A 19 kg battery slides into the chassis of a delivery robot from behind. This part shuts the compartment and keeps the battery from moving. x points to the rear, y to the right, and z is height over the floor.

- The chassis sides end at x = 295, with outer faces at y = ±92. The floor's top is at z = 48, and a shelf's underside is at z = 283.
- The battery's rear face is at x = 266.5, from z = 56 to 278 and 159 wide. Its sockets lie between y = -23 and 43 near z = 226, and its hand grip between y = ±55 near z = 146.
- A 50 mm butt hinge has its pin at x 301, y 95.5, centred at z = 200. Its leaf holes are 18 from the pin and 30 apart.
- A 19 mm cam lock with 16 mm flats and a 35 mm cam catches a notch in the left side, from z = 180 to 224.
- The battery pushes rearward with up to 150 N, when a van brakes with the robot in it.
- It opens 100°, for staff only. 100 a year.

The door only has to hold 150 N, but it must not bend away from the battery. I take 1.5 mm DC01 sheet, laser cut, and turn the upper and lower edges in by 14 mm to stiffen it. It is zinc plated, as nobody sees it in use.

The panel is 184 mm wide, flush with the chassis sides, and 227 mm high, which leaves 5 mm over the floor and 3 mm under the shelf. With its inner face at x = 296 there are 29.5 mm to the battery. Two rubber buffers 30 mm long fill that with 0.5 mm of squeeze, so they take up play without straining the lock. Their 9 mm holes are at y = -50, at z = 110 and 250. There the buffers miss the sockets and the grip. With the door open to its full 100° they clear the battery's side by 4 mm; at 90° they still stand 19 mm in its way, so the door must be opened fully before the battery is drawn.

The lock's hole is at y = -62, z = 190. From there the 35 mm cam reaches 9 mm past the side's inner face. Its two flats, 16.2 mm apart, keep the barrel from turning. Two 5 mm holes take the hinge's rivets.

CAD program (CadQuery, mm):

```python
"""Battery door. x across the robot, y up; z = 0 is its inner face, at x = 296 in the robot, and z points to the rear. Its upper and lower edges are turned in."""

import math

import cadquery as cq

STEEL = 1.5
SIDE_OUT = 92
RIVET_HOLE = 5
BATTERY_DOOR_Z = (53, 280)
BUFFERS = [(-50, 110), (-50, 250)]  # squeezed 0.5 on the battery, and out of its way when the door is open
HINGE_Z, HINGE_RIVETS, HINGE_LEAF, HINGE_R = 200, (-15, 15), 18, 3.5
LOCK_AT = (-62, 190)


def flange(y, width, height, t):
    """A flange on the upper edge, at y, of a sheet that lies on z = 0, bent down with an inner radius of t.
    height: along the flange, as measured outside."""
    c = math.sqrt(0.5)
    return (
        cq.Workplane("YZ")
        .moveTo(y, t)
        .threePointArc((y + 2 * t * c, -t + 2 * t * c), (y + 2 * t, -t))
        .lineTo(y + 2 * t, t - height)
        .lineTo(y + t, t - height)
        .lineTo(y + t, -t)
        .threePointArc((y + t * c, -t + t * c), (y, 0))
        .close()
        .extrude(width / 2, both=True)
        .edges("|Y and <Z")
        .fillet(3)
    )


def door_rivets():
    return [(SIDE_OUT + HINGE_R - HINGE_LEAF, HINGE_Z + z) for z in HINGE_RIVETS]


z0, z1 = BATTERY_DOOR_Z[0] + 2 * STEEL, BATTERY_DOOR_Z[1] - 2 * STEEL
middle = (z0 + z1) / 2

plate = (
    cq.Workplane("XY")
    .moveTo(0, middle)
    .rect(2 * SIDE_OUT, z1 - z0)
    .pushPoints(door_rivets())
    .circle(RIVET_HOLE / 2)
    .pushPoints(BUFFERS)
    .circle(9 / 2)
    .extrude(STEEL)
)

lock_hole = (
    cq.Workplane("XY")
    .circle(9.6)
    .extrude(STEEL)
    .intersect(cq.Workplane("XY").rect(20, 16.2).extrude(STEEL))
    .translate((*LOCK_AT, 0))
)

upper = flange(z1, 140, 14, STEEL)
lower = upper.mirror("XZ", (0, middle, 0))

result = plate.cut(lock_hole).union(upper).union(lower)
```
